- Socket contact in a car charging connector, five in each: 250,000 a year.
- Takes the car's round pin, 6 mm across, and carries 32 A for hours.
- Datum: the shoulder in the housing that the contact rests on; the pin comes from the front.
- Its mouth lies 25.5 mm in front of the shoulder, in a bore at least 8.8 mm wide.
- Behind the shoulder is a round well, 11.3 mm across. A retainer closes it 5 mm back, with a 6 mm hole for the rear end.
- The wire is a 6 mm² stranded copper core, joined before the contact is loaded from behind.
- Water that enters at the front must not pass along the contact.
- 7,300 matings in ten years, outdoors.

Contact pressure has to last for thousands of matings, so the pin spreads springy fingers. Free-cutting brass C360, turned from bar and silver plated, gives collar, groove and socket bore in one clamping.

- **Fingers:** two crossed slits, 0.8 mm wide and 21 mm long, make four. The mouth is 5.6 mm, so a 6 mm pin lifts each finger 0.2 mm. With a section of about 0.43 mm⁴, 3 x 97,000 x 0.43 x 0.2/19.5³ gives some 3.4 N each; to be measured.
- **Relief:** behind the 3 mm tip the bore opens to 6.3 mm, so only the tips bear.
- **Current path:** the slit part keeps about 16 mm², or 2 A/mm².
- **Collar:** 11 mm across and 5 mm long, with a groove for a 1.5 mm O-ring squeezed about 22%.
- **Crimp barrel:** 5.5 mm outside, to pass the retainer, with a 3.5 mm bore 9 mm deep. C360 bar comes half hard, and in that state this 1 mm wall is apt to crack in the crimp. So the barrel alone is annealed before plating, by induction at 425 to 600 °C, while a cooled collet round the fingers and collar keeps the fingers hard. Notes in the model below call for this anneal and for the measurement of the finger force.

The part in build123d (millimetres):

```python
"""Power sleeve. A socket contact of four fingers, relieved inside so that only their tips bear; z = 0 is the face of its collar."""

from collections import namedtuple
from build123d import *

Contact = namedtuple("Contact", "tube pin fingers collar barrel cup length mouth")
POWER_CONTACT = Contact(13.8, 6, 8, 11, 5.5, 3.5, 25.5, 5.6)
LEAD_IN, MOUTH_L, RELIEF, SOCKET_FLOOR, SLIT_ROOT, SLIT_W = 0.5, 3, 0.3, 3.5, 4.5, 0.8
COLLAR_L, BARREL_L, CUP_L = 5, 12, 9
RING_GROOVE_W = 2
RING_GROOVE_DEPTH = 1
UP = (Align.CENTER, Align.CENTER, Align.MIN)
c = POWER_CONTACT

# Brass C360, half hard. Before silver plating, anneal the crimp barrel alone at 425 to 600 °C; the fingers stay hard.
# Measure the finger force on a 6 mm pin: some 3.4 N each by calculation.

with BuildPart() as p:
    with BuildSketch(Plane.XZ):
        mouth, relief, tip, end = c.mouth / 2, (c.pin + RELIEF) / 2, -c.length, COLLAR_L + BARREL_L
        Polygon((0, -SOCKET_FLOOR), (relief, -SOCKET_FLOOR), (relief, tip + MOUTH_L), (mouth, tip + MOUTH_L), (mouth, tip + LEAD_IN),
                (mouth + LEAD_IN, tip), (c.fingers / 2, tip), (c.fingers / 2, 0), (c.collar / 2, 0), (c.collar / 2, COLLAR_L),
                (c.barrel / 2, COLLAR_L), (c.barrel / 2, end), (c.cup / 2, end), (c.cup / 2, end - CUP_L), (0, end - CUP_L), align=None)
        with Locations((c.collar / 2, COLLAR_L / 2)):
            Rectangle(2 * RING_GROOVE_DEPTH, RING_GROOVE_W, mode=Mode.SUBTRACT)
    revolve()
    with Locations((0, 0, tip)), PolarLocations(0, 2, angular_range=180):
        Box(c.collar, SLIT_W, c.length - SLIT_ROOT, align=UP, mode=Mode.SUBTRACT)

result = p.part
```
